Closing the rear of a 12 V solenoid, this piece is also the fixed pole that draws in a 22.8 mm steel plunger. The plunger's end will be shaped to suit.

Datum: inner face, z = 0, plunger toward +z.
- Shell: seat 45.6 mm across with its shoulder at z = 0; a rim rolls over the edge at z = -3.8, leaving a 39.8 mm opening; body ends at z = -5.
- Brass guide tube, bore 23 mm, starts at z = 0 and is located here.
- Plunger lands at z = 2 after 25.4 mm of travel.
- 7,270 ampere-turns must pull 125 N at the full gap; 550 must hold 200 N seated.
- Lead grommet, 15.7 mm off axis: round-ended opening, end centres 8.8 mm apart, 5.6 mm wide; flange recess 7 mm wide, 1 mm deep.
- Opposite, 16 mm off axis: a locating peg, 2.7 mm thick, 2.5 mm long.
- Resin is poured in through here.
- 20,000 a year.

A flat pole would give only about 21 N across 25.4 mm (0.36 T on 408 mm²). So a cone rises 22 mm from the pole, 16.5 mm across at its base and 8 mm at its tip, and reaches to within 3.4 mm of the waiting plunger. Round it a flat land at z = 2 meets the plunger and does the holding.

Disc and pole are one piece, so the flux crosses no joint between them. C10C is soft, low in carbon and forms cold. The finished piece weighs about 80 g; cut from 46 mm bar it would start at 376 g. Heading forms the outside, and turning finishes the pole side.

The pole is 22.9 mm across, a slip fit for bonding the guide tube. The disc is 45.4 mm, with a 39.4 mm boss inside the rolled rim and 0.2 mm below it. The grommet's opening is milled. Two 3 mm holes fill and vent the resin, and a blind one, 3 mm deep, takes the peg.

The model, in CadQuery:

```python
"""Rear cover. Disc and fixed pole in one; z = 0 is the inner face."""

import cadquery as cq

lead_in = 0.4
body_d = 48
rear_corner = 4
rim_wall = 1.2
rear_in = 5
seat_d = body_d - 2 * rim_wall
cover_d, cover_edge = seat_d - 0.2, 0.3  # as formed; slips into the seat before the rim is rolled
boss_d, boss_sunk = 39.4, 0.2
pole_at, cone_base_d, cone_tip_d, cone_h = 7, 16.5, 8, 22  # the long cone pulls evenly over the stroke, the flat land round it holds
pot_hole_d, pot_hole_r, peg_hole_deep = 3, 16, 3  # filling, vent and peg holes
liner_d = 24
liner_wall = 0.5
liner_play = 0.1  # between the guide tube's bore and the pole, on diameter
liner_bore = liner_d - 2 * liner_wall
pole_d = liner_bore - liner_play
lead_pitch = 4.4
lead_r = 15.7
grommet_w = 5.6
grommet_flange_w = 7
grommet_flange_t = 1


def rear_cover_outline():
    r, pole = cover_d / 2, pole_d / 2
    face, rim, land = boss_sunk - rear_in, rim_wall - rear_in, pole_at - rear_in
    corner = rear_corner - rim_wall
    return (
        cq.Workplane("XZ")
        .moveTo(0, face)
        .lineTo(boss_d / 2 - lead_in, face)
        .lineTo(boss_d / 2, face + lead_in)
        .lineTo(boss_d / 2, rim)
        .lineTo(r - corner, rim)
        .tangentArcPoint((r, rim + corner), relative=False)
        .lineTo(r, -cover_edge)
        .lineTo(r - cover_edge, 0)
        .lineTo(pole, 0)
        .lineTo(pole, land - lead_in)
        .lineTo(pole - lead_in, land)
        .lineTo(cone_base_d / 2, land)
        .lineTo(cone_tip_d / 2, land + cone_h)
        .lineTo(0, land + cone_h)
        .close()
    )


cover = rear_cover_outline().revolve(360, (0, 0, 0), (0, 1, 0))

# An oblong round the row of three leads, wider for the grommet's flange
cover = (
    cover.copyWorkplane(cq.Workplane("XY"))
    .pushPoints([(0, lead_r)])
    .slot2D(2 * lead_pitch + grommet_w, grommet_w)
    .cutBlind(-rear_in)
    .pushPoints([(0, lead_r)])
    .slot2D(2 * lead_pitch + grommet_flange_w, grommet_flange_w)
    .cutBlind(-grommet_flange_t)
)

cover = (
    cover.pushPoints([(pot_hole_r, 0), (-pot_hole_r, 0)])
    .circle(pot_hole_d / 2)
    .cutBlind(-rear_in)
    .pushPoints([(0, -pot_hole_r)])
    .circle(pot_hole_d / 2)
    .cutBlind(-peg_hole_deep)
)

result = cover
```
